A strapped-on battery must not creep along the top plate of a quadcopter, nor rest on screw heads. Please design the layer between them.

The plate is 34 wide and 129.2 long. Measured from its front edge on the centreline:

- screw heads, 5.7 across and 1.65 high, at x ±14 and y 3.5, 65 and 123
- four windows that stay open, with rounded corners at (0, 75.5), (±6.2, 82.5), (0, 92); at (±1.2, 98.5), (±10, 85.5), (±10, 112), one on each side; and at (0, 107.5), (±6.6, 115), (0, 118.3)

The battery weighs up to 260 g and presses with 26 N in a hard landing. Quantity: 1,000 a year.

Grip calls for rubber, and the screw heads set its thickness: at 2 mm the battery rides 0.35 above them.

The pad is 26.4 wide and runs from y 10.5 nearly to the plate's tail, so it starts behind the front screws. At the other two pairs its sides step in to about 21, which clears the heads by roughly 0.5. The four windows repeat those of the plate.

Staggered rows of 1.6 mm holes give the battery edges to bite on. They are 3.4 apart in rows 2.4 apart, which leaves at least 1.3 of rubber between holes. A hole is left out wherever it would come within 0.85 of an edge, so that no strip there tears.

Holes this small and close are too fine for a steel-rule die, so the whole pad is cut from sheet by laser in one pass. The sheet has an adhesive back, which keeps the pad itself from creeping on the plate.

The part in CadQuery (millimetres):

```python
"""Battery pad. The origin lies on the plate's upper face, on the centreline and 35 behind the front edge; y runs toward the tail."""

import math

import cadquery as cq

PAD_T = 2
PAD = [(0, -25, 30), (13.2, -22.5, 1.5), (13.2, 26.4, 0.8), (10.7, 27.6, 1.5), (10.2, 34, 1.2), (13.2, 36.5, 1), (13.2, 84.4, 0.8),
       (10.7, 85.6, 1.5), (10.7, 91.6, 2), (0, 94.3, 22)]
SIDE_WINDOW = [(1.2, 63.5, 1.3), (10, 50.5, 2), (10, 77, 2)]
FRONT_WINDOW = [(0, 40.5, 3), (6.2, 47.5, 1.5), (0, 57, 1.5)]
REAR_WINDOW = [(0, 72.5, 2), (6.6, 80, 1.3), (0, 83.3, 5)]
PAD_HOLE_D, PAD_HOLE_PITCH, PAD_ROW_PITCH, PAD_WEB = 1.6, 3.4, 2.4, 0.85


def outline(corners):
    """A closed wire through corners (x, y, radius)."""
    arcs = []
    for i, (x, y, r) in enumerate(corners):
        corner = cq.Vector(x, y)
        back = (cq.Vector(*corners[i - 1][:2]) - corner).normalized()
        ahead = (cq.Vector(*corners[(i + 1) % len(corners)][:2]) - corner).normalized()
        half_angle = back.getAngle(ahead) / 2
        setback = r / math.tan(half_angle)
        middle = corner + (back + ahead).normalized() * (r / math.sin(half_angle) - r)
        arcs.append((corner + back * setback, middle, corner + ahead * setback))

    last = arcs[-1][2]
    sketch = cq.Workplane("XY").moveTo(last.x, last.y)
    for start, middle, end in arcs:
        sketch = sketch.lineTo(start.x, start.y).threePointArc((middle.x, middle.y), (end.x, end.y))
    return sketch.close()


def both_halves(half):
    """The corners of a right half, and their mirror image."""
    return half + [(-x, y, r) for x, y, r in reversed(half) if x]


def tail_windows():
    mirrored = [(-x, y, r) for x, y, r in SIDE_WINDOW]
    return [outline(c) for c in (SIDE_WINDOW, mirrored, both_halves(FRONT_WINDOW), both_halves(REAR_WINDOW))]


def pad_holes(plate):
    """The grip pattern: staggered rows, wherever a hole leaves a web to every edge."""
    solid = plate.solids().val()
    edges = cq.Compound.makeCompound(plate.faces("<Z").edges().vals())
    grid = [((i + row % 2 / 2) * PAD_HOLE_PITCH, PAD[0][1] + row * PAD_ROW_PITCH) for row in range(1, 50) for i in range(-4, 4)]
    return [(x, y) for x, y in grid
            if solid.isInside(cq.Vector(x, y, PAD_T / 2))
            and edges.distance(cq.Vertex.makeVertex(x, y, 0)) > PAD_HOLE_D / 2 + PAD_WEB]


pad = outline(both_halves(PAD)).extrude(PAD_T)
for window in tail_windows():
    pad = pad.cut(window.extrude(PAD_T))

holes = cq.Workplane("XY").pushPoints(pad_holes(pad)).circle(PAD_HOLE_D / 2).extrude(PAD_T)
result = pad.cut(holes)
```
